- Job: closes a quadcopter's motor pod, centres the motor's nose and covers its leads.
- Datum: rotor axis, z up from the pod's foot, wide strut along +x; mm.
- Motor: can top at z = 25.4, nose 3.0 diameter and 0.5 high, 1 mm shaft.
- Pod: 10.5 diameter at the top.
- Wide strut: 4.6 wide, top at z = 25.4, with an open lead channel 2.5 wide out to x = 26.4. The leads leave it through a notch in the strut's side, from x = 24.4 to 26.4 and 0.9 deep from the top: at +y on the left pods, at -y on the right ones. Duct wall from radius 28.8.
- Two thin struts at ±120 degrees, their tops at z = 22 beside the pod and rising outward.
- Three catches, 2.2 wide: on the pod, reaching x = -6.0, underside z = 18.8; on the strut's sides at x = 21.5, reaching y = ±2.75, underside z = 21.06.
- The propeller hub turns from z = 27 upward.
- Load: 0.44 N of thrust. It comes off for motor changes.
- 800,000 a year.

The cap has to snap on, come off again and stay under a hub that starts 1.6 mm above the motor. PP suits loops that bend repeatedly, and 800,000 a year calls for injection moulding.

A 1 mm lid puts the top at z = 26.4, which leaves 0.6 mm below the hub. A 3.1 mm eye centres the motor's nose. The skirt stops at z = 22.3, just above the thin struts, and is notched over the wide one. From it a lid 5.4 mm wide runs out to x = 28 and covers the whole channel.

Three loops, 5 mm wide and 0.95 mm thick, hook under the catches with about 0.4 mm of overlap and 0.2 mm of play in height. One sits on the pod opposite the strut and two at the strut's sides, which keeps the long lid from lifting. The loops' windows run up through the lid, so the mould opens them in a straight pull without slides.

The part in FreeCAD (millimetres):

```python
"""Motor cap."""

import math
import FreeCAD as App
import Part
from FreeCAD import Vector

RIB_DRAFT = 0.6
SIDES = (1, -1)
DUCT_Z = 23.5
DECK_Z = 34
BELL = [(27.5, DUCT_Z), (30.4, 28.3), (31.9, DECK_Z)]
MOTOR_NOSE_D = 3.0
MOTOR_TOP = 25.4
POD_R = 5.3
ARM_W = 4.6
ARM_RISE = 8
STRUT_RISE = 12
NUB_AT = 21.5
NUB_L = 2.2
CAP_T, CAP_R, CAP_BORE_R, CAP_SKIRT_Z, CAP_ARM_END = 1.0, 6.3, 5.42, 22.3, 28
LOOP_L, LOOP_BAR, LOOP_T, LOOP_PLAY, CAP_EDGE = 5, 1.0, 0.95, 0.2, 0.4


def strut_z(radius):
    """The underside of the struts, which rise from the pod to the duct."""
    return DUCT_Z - (BELL[0][0] - radius) * math.tan(math.radians(STRUT_RISE))


def arm_z(radius):
    """The underside of the wide strut, which stays deep out to its root."""
    return strut_z(POD_R) + (radius - POD_R) * math.tan(math.radians(ARM_RISE))


def block(x0, x1, y0, y1, z0, z1, draft=0):
    """A block with these sides at z0; with draft it narrows on its way to z1, with negative draft it widens."""
    (x0, x1), (y0, y1), height = sorted((x0, x1)), sorted((y0, y1)), abs(z1 - z0)
    lean = height * math.tan(math.radians(draft))
    # a wedge narrows along y, so it is drawn lying down and then turned upright
    near, far, turn = (-y1, -y0, 90) if z1 > z0 else (y0, y1, -90)
    wedge = Part.makeWedge(x0, 0, near, near + lean, x0 + lean, x1, height, far, far - lean, x1 - lean)
    wedge.rotate(Vector(0, 0, 0), Vector(1, 0, 0), turn)
    wedge.translate(Vector(0, 0, z0))
    return wedge


def snap_loop(catch):
    """A loop that hangs from the cap, flat on x = 0, and hooks under a catch at that height."""
    bottom = catch - LOOP_PLAY - LOOP_BAR
    loop = block(0, LOOP_T, -LOOP_L / 2, LOOP_L / 2, MOTOR_TOP + CAP_T - CAP_EDGE, bottom, RIB_DRAFT)
    corners = [e for e in loop.Edges if abs(e.CenterOfMass.z - bottom) < 1e-4 and abs(e.CenterOfMass.y) > LOOP_L / 4]
    return loop.makeFillet(0.5, corners)


def loop_window(catch):
    return block(-0.1, 2, -NUB_L / 2 - 0.15, NUB_L / 2 + 0.15, catch - LOOP_PLAY, MOTOR_TOP + CAP_T, -3)


def location(x, y, angle):
    return App.Placement(Vector(x, y, 0), App.Rotation(Vector(0, 0, 1), angle))


LOOPS = [(location(-CAP_BORE_R - 0.1, 0, 180), strut_z(POD_R)), *[(location(NUB_AT, s * (ARM_W / 2 + 0.02), s * 90), arm_z(NUB_AT)) for s in SIDES]]

top, edge, eye = MOTOR_TOP + CAP_T, ARM_W / 2 + 0.4, MOTOR_NOSE_D / 2 + 0.05  # the eye centres the motor's nose
profile = [(CAP_BORE_R + 0.25, CAP_SKIRT_Z), (CAP_R, CAP_SKIRT_Z), (CAP_R + 0.07, top - CAP_EDGE), (CAP_R - CAP_EDGE, top), (eye, top),
           (eye, MOTOR_TOP + 0.25), (eye + 0.25, MOTOR_TOP), (CAP_BORE_R - 0.07, MOTOR_TOP), (CAP_BORE_R, CAP_SKIRT_Z + 0.4)]
points = [Vector(r, 0, z) for r, z in profile]
cap = Part.Face(Part.makePolygon(points + points[:1])).revolve(Vector(0, 0, 0), Vector(0, 0, 1), 360)
cap = cap.cut(block(0, CAP_R + 1, -ARM_W / 2 - 0.3, ARM_W / 2 + 0.3, CAP_SKIRT_Z, MOTOR_TOP, 3))  # notch over the wide strut
cap = cap.fuse(block(CAP_BORE_R - 1, CAP_ARM_END, -edge, edge, MOTOR_TOP, top)).removeSplitter()  # lid of the leads' channel
for place, catch in LOOPS:
    cap = cap.fuse(snap_loop(catch).transformed(place.toMatrix())).removeSplitter()
    cap = cap.cut(loop_window(catch).transformed(place.toMatrix()))

result = cap.removeSplitter()
Part.show(result)
```
